A bearing block for slow shafts in a brick-built toy. Datum: centre of the underside, z up, shafts along y.

It stands on two studs at x = ±4, each 4.8 across and 1.7 high, and carries two more like them on top at z = 9.6. Bricks lie against its ends and turning hubs run against its sides, so it has a 16 x 8 space. A cross axle, 4.8 over its tips, runs at z = 5.8 and x = 4 or -4; builders may use either. Some of these axles have a head 6 across and 0.7 thick, which must not stand out.

The shafts turn dry at up to 100 rpm. If a child holds the mechanism, up to 27 N acts across the axle 8 mm outside the block's middle plane, for about a second before the drive cuts out. 60,000 a year.

It has to press on, carry studs and bear a shaft, so it is a standard brick in injection-moulded ABS, 15.8 x 7.8 x 9.6. That leaves 0.1 to the grid on every side.

Two 4.9 holes lie at z = 5.8, straight under the studs, with 0.1 running play. Both ends have counterbores 6.2 across and 0.8 deep, which swallow a 0.7 head from either side and leave a 6.2 land. With 27 N hung 8 mm out, the near edge of that land sees 27 x 11.1 / 6.2 = 48 N. That is a lot for a short bearing, acceptable only because it lasts a second.

So that the land is unbroken, a 6.8 boss round each hole fills the hollow from wall to wall and runs up into the roof. A peg under the middle grips the studs. The top studs are hollow.

CAD program (FreeCAD, mm):

```python
"""Two-hole brick."""

import math
import FreeCAD as App
import Part
from FreeCAD import Vector

PITCH = 8
GAP = 0.1  # each side of a brick stands back from the grid
PLATE_H = 3.2
BRICK_H = 9.6
STUD_D = 4.8
STUD_H = 1.7
STUD_BORE = 3
GRIP = 0.02  # interference of studs, which go on and off by hand; the moulds are tuned to it
SEAT_H = 2  # straight depth of a stud seat
ROOF = PLATE_H - SEAT_H
PEG_D = PITCH - STUD_D + GRIP  # underside peg, between two studs
PEG_BORE = 1.4
HOLE_D = 4.9  # cross hole
HOLE_Z = 5.8
HOLE_BOSS = 6.8
CBORE_D = 6.2
CBORE_H = 0.8
DRAFT = 0.6
CORNER = 0.3
EDGE = 0.15
LEAD_IN = 0.3


def span(studs):
    return studs * PITCH - 2 * GAP


def seat(studs):
    return (studs - 1) * PITCH + STUD_D - GRIP


def inset(height, taper):
    return height * math.tan(math.radians(taper))


def outline(length, width, z, corner=0):
    x, y = length / 2 - corner, width / 2 - corner
    centres = [Vector(x, y, z), Vector(-x, y, z), Vector(-x, -y, z), Vector(x, -y, z)]
    if not corner:
        return Part.makePolygon(centres + centres[:1])
    arcs = [Part.makeCircle(corner, c, Vector(0, 0, 1), 90 * i, 90 * (i + 1)) for i, c in enumerate(centres)]
    edges = []
    for i, arc in enumerate(arcs):
        following = arcs[(i + 1) % 4]
        start = arc.valueAt(arc.LastParameter)
        end = following.valueAt(following.FirstParameter)
        edges += [arc, Part.makeLine(start, end)]
    return Part.Wire(edges)


def block(length, width, z0, z1, corner=0, taper=0):
    """A rectangle extruded from z0 to z1; it narrows by taper on the way."""
    d = inset(z1 - z0, taper)
    low = outline(length, width, z0, corner)
    high = outline(length - 2 * d, width - 2 * d, z1, corner - d if corner else 0)
    return Part.makeLoft([low, high], True, True)


def skirt(nx, ny, height, corner):
    """The outside of a plate or brick, and the seat under it."""
    body = block(span(nx), span(ny), 0, height, corner, DRAFT)
    body = body.makeFillet(EDGE, [e for e in body.Edges if e.CenterOfMass.z > height - 1e-4])
    return body.cut([
        block(seat(nx), seat(ny), 0, SEAT_H),
        block(seat(nx) + LEAD_IN, seat(ny) + LEAD_IN, 0, LEAD_IN, taper=30),
    ])


def peg(top):
    """Underside peg: straight outside where it grips, with a lead-in below, drafted above and inside."""
    r = PEG_D / 2
    outside = Part.makeCylinder(r, SEAT_H - LEAD_IN, Vector(0, 0, LEAD_IN)).multiFuse([
        Part.makeCone(r - inset(LEAD_IN, 30), r, LEAD_IN),
        Part.makeCone(r, r + inset(top - SEAT_H, DRAFT), top - SEAT_H, Vector(0, 0, SEAT_H)),
    ])
    depth = min(top, 3 * PEG_BORE)
    return outside.cut(Part.makeCone(PEG_BORE / 2, PEG_BORE / 2 - inset(depth, DRAFT), depth))


def hole_boss(x):
    """Boss round a brick's cross hole, carried up to the roof."""
    high = BRICK_H - HOLE_Z - ROOF / 2
    depth = STUD_D / 2 + GAP
    r = HOLE_BOSS / 2
    left, right = Vector(x - r, -depth, HOLE_Z), Vector(x + r, -depth, HOLE_Z)
    top_right = Vector(x + r + GAP / 2, -depth, HOLE_Z + high)
    top_left = Vector(x - r - GAP / 2, -depth, HOLE_Z + high)
    profile = Part.Wire([
        Part.Arc(left, Vector(x, -depth, HOLE_Z - r), right).toShape(),
        Part.makeLine(right, top_right),
        Part.makeLine(top_right, top_left),
        Part.makeLine(top_left, left),
    ])
    return Part.Face(profile).extrude(Vector(0, 2 * depth, 0))


def stud(x, z):
    post = Part.makeCylinder(STUD_D / 2, STUD_H, Vector(x, 0, z))
    post = post.makeFillet(LEAD_IN, [e for e in post.Edges if e.CenterOfMass.z > z + STUD_H - 1e-4])
    return post.cut(Part.makeCylinder(STUD_BORE / 2, STUD_H, Vector(x, 0, z)))


def brick_hole(x):
    width = span(1) / 2
    hole = Part.makeCylinder(HOLE_D / 2, 2 * width, Vector(x, -width, HOLE_Z), Vector(0, 1, 0))
    cbores = [
        Part.makeCylinder(CBORE_D / 2, CBORE_H, Vector(x, side * width, HOLE_Z), Vector(0, -side, 0))
        for side in (-1, 1)
    ]
    return hole.multiFuse(cbores)


at = (-PITCH / 2, PITCH / 2)
roof_z = BRICK_H - ROOF

brick = skirt(2, 1, BRICK_H, CORNER)
brick = brick.cut(block(seat(2), seat(1), SEAT_H, roof_z, taper=DRAFT))
brick = brick.fuse(peg(roof_z)).removeSplitter()
brick = brick.multiFuse([hole_boss(x) for x in at]).removeSplitter()
brick = brick.multiFuse([stud(x, BRICK_H) for x in at]).removeSplitter()
brick = brick.cut([brick_hole(x) for x in at])

result = brick.removeSplitter()
Part.show(result)
```
